This piece closes the rear of a small stepping motor, centres its rotor within a 0.08 mm air gap and takes the rotor's rearward thrust, 910 N in service and 2,000 N in a stall. Measured back from the stator's end face, a 56.4 mm square with a honed 36 mm bore, the 32 mm bearing ring runs from 1 mm inside the bore to 8 mm behind; windings and leads fill a ring from 18.8 to 25.75 mm from the axis at that face, narrowing to 25.3 mm at its full depth of 7.6 mm; a 9.525 mm screw slides through on the axis; and four M2.5 screws arrive at ±15.8, ±25.3 mm, reaching 8 mm in. Corners beyond 18.8 mm stay open for mounting screws, a soft wedge-shaped grommet, 13 narrowing to 11.6 mm wide and 9.5 mm high when free, leaves on the +x side and needs 1 mm of squeeze, no opening may pass a 12 mm finger, and 5,000 are needed a year.

At 5,000 a year, with a deep ring-shaped room and notched corners, die-casting in A380 pays. The outside has 1° of draft and the winding room 2°.

The fits are turned after casting. A 36.012 mm spigot, 2 mm high, presses into the stator's bore and centres the bearing. A turned step 0.5 mm deep behind the spigot keeps its root radius off the bore's sharp edge. The seat is bored to 32.02 mm, because the press closes it slightly and the ring must still slide.

The thrust lands on a shoulder between 28 and 32 mm diameter. Allowing for the chamfer on the ring's edge, 2,000 N on about 160 mm² gives 13 MPa. The floor is relieved 0.7 mm inside that shoulder, clear of the turning inner ring. The screw's hole is 11.5 mm.

The four M2.5 threads run right through, and the screws reach 8 mm into them. The winding room is 8.5 mm deep, which squeezes the 9.5 mm grommet by 1 mm. Its notch narrows outward, so a pull on the leads tightens it.

The part in build123d (millimetres):

```python
"""Rear bell. z = 0 is the face on the stack; z points into the stator, so depths behind that face are negative."""

import math
from build123d import *

FRAME = 56.4
NOTCH_AT = 18.8  # from the axis to the walls of the corner notches
NOTCH_R = 4.7
NOTCH_EDGE_R = 1.8
FRONT_L = 10.5
REAR_L, REAR_EDGE_R = 11, 0.3
LEAD_IN = 0.4
TIE_X, TIE_Y = 15.8, 25.3
TIE_D = 2.5
TIE_SINK = 3.2
DRAFT_OUT, DRAFT_IN = 1, 2
ROOM_D = 52
ROOM_R = 1.5
REAR_ROOM = 8.5
HUB_D = 36.6
REAR_SPIGOT = 2
SPIGOT_PRESS = 0.012  # 36 m6 in the honed 36 H6 bore: mostly a light press, at worst 0.007 loose, which is little beside the air gap
SPIGOT_RELIEF = 0.5  # each spigot runs on below the face on the stack, so that its root radius clears the bore's sharp edge
REAR_SEAT_PLAY = 0.02
SEAT_END = 3.5  # from the mounting face of the motor's front bell back to the end of its bearing seat
RELIEF_D, RELIEF_DEPTH = 28, 0.7
SCREW_WAY = 11.5
STACK_L = 54.5
BORE = 36
PAD_R = 22.6
GROMMET_IN, GROMMET_WIDE, GROMMET_NECK = 25.8, 13, 11.6
BEARING_D = 32
BEARING_W = 9
WAVE_H = 1.6
PLATE_RIM_T = 1.4
SHAFT_BODY_L = 48.5  # between the bearings
STACK_FRONT = -FRONT_L
STACK_REAR = STACK_FRONT - STACK_L
WAVE_AT = -SEAT_END - WAVE_H
PLATE_AT = WAVE_AT - PLATE_RIM_T
SHAFT_FRONT = PLATE_AT - BEARING_W
SHAFT_REAR = SHAFT_FRONT - SHAFT_BODY_L
REAR_SEAT_DEPTH = STACK_REAR - SHAFT_REAR + BEARING_W
TIE_PLACES = [(i * TIE_X, j * TIE_Y) for i in (-1, 1) for j in (-1, 1)]


def tan(degrees):
    return math.tan(math.radians(degrees))


def half_section(*corners):
    """A section through the axis from (radius, z) corners; a third number rounds that corner."""
    with BuildSketch(Plane.XZ) as section:
        Polygon(*[c[:2] for c in corners], align=None)
        for r, z, radius in (c for c in corners if len(c) == 3):
            fillet(section.vertices().sort_by_distance((r, z, 0))[0], radius)
    return section.sketch


def frame_outline(z=0, size=FRAME):
    """The square with four notched corners that stack and bells share."""
    with BuildSketch(Plane.XY.offset(z)) as outline:
        Rectangle(size, size)
        with GridLocations(FRAME, FRAME, 2, 2):
            RectangleRounded(FRAME - 2 * NOTCH_AT, FRAME - 2 * NOTCH_AT, NOTCH_R, mode=Mode.SUBTRACT)
        fillet([v for v in outline.vertices() if max(abs(v.X), abs(v.Y)) > size / 2 - 0.01], NOTCH_EDGE_R)
    return outline.sketch


def winding_room(z, depth):
    """The ring-shaped room for the end windings; it starts at z and runs up, or down if depth is negative."""
    lean = abs(depth) * tan(DRAFT_IN)
    return half_section((HUB_D / 2, z), (ROOM_D / 2, z), (ROOM_D / 2 - lean, z + depth, ROOM_R), (HUB_D / 2 + lean, z + depth, ROOM_R))


def spigot_relief(z, depth):
    """The step turned off a hub behind its spigot; z and depth as for the winding room."""
    spigot, clear = (BORE + SPIGOT_PRESS) / 2, HUB_D / 2 + abs(depth)
    return half_section((spigot, z), (clear, z), (clear, z + depth), (spigot, z + depth))


def grommet_notch():
    """The wedge-shaped gap in the rear bell's wall on +x."""
    flare = (GROMMET_WIDE - GROMMET_NECK) / 2 / (FRAME / 2 - GROMMET_IN)
    side = [(x, GROMMET_NECK / 2 + (FRAME / 2 - x) * flare) for x in (PAD_R, FRAME / 2 + 1)]
    with BuildPart() as notch:
        with BuildSketch(Plane.XY.offset(-REAR_ROOM)):
            Polygon(*[(x, -y) for x, y in side], *side[::-1], align=None)
        extrude(amount=REAR_ROOM, taper=-DRAFT_OUT)
    return notch.part


spigot, seat, floor = (BORE + SPIGOT_PRESS) / 2, (BEARING_D + REAR_SEAT_PLAY) / 2, -REAR_SEAT_DEPTH - RELIEF_DEPTH
with BuildPart() as bell:
    extrude(frame_outline(), amount=-REAR_L, taper=DRAFT_OUT)
    fillet(bell.edges().group_by(Axis.Z)[0], REAR_EDGE_R)
    revolve(winding_room(0, -REAR_ROOM), mode=Mode.SUBTRACT)
    revolve(half_section((0, 0), (spigot, 0), (spigot, REAR_SPIGOT - LEAD_IN), (spigot - LEAD_IN, REAR_SPIGOT), (0, REAR_SPIGOT)))
    revolve(spigot_relief(0, -SPIGOT_RELIEF), mode=Mode.SUBTRACT)
    revolve(half_section((0, REAR_SPIGOT), (seat + LEAD_IN, REAR_SPIGOT), (seat, REAR_SPIGOT - LEAD_IN), (seat, -REAR_SEAT_DEPTH),
                         (RELIEF_D / 2, -REAR_SEAT_DEPTH), (RELIEF_D / 2 - RELIEF_DEPTH, floor), (SCREW_WAY / 2, floor),
                         (SCREW_WAY / 2, -REAR_L), (0, -REAR_L)), mode=Mode.SUBTRACT)
    add(grommet_notch(), mode=Mode.SUBTRACT)
    with Locations(*TIE_PLACES):
        CounterSinkHole(TIE_D / 2, TIE_SINK / 2, counter_sink_angle=90)  # M2.5

result = bell.part
```
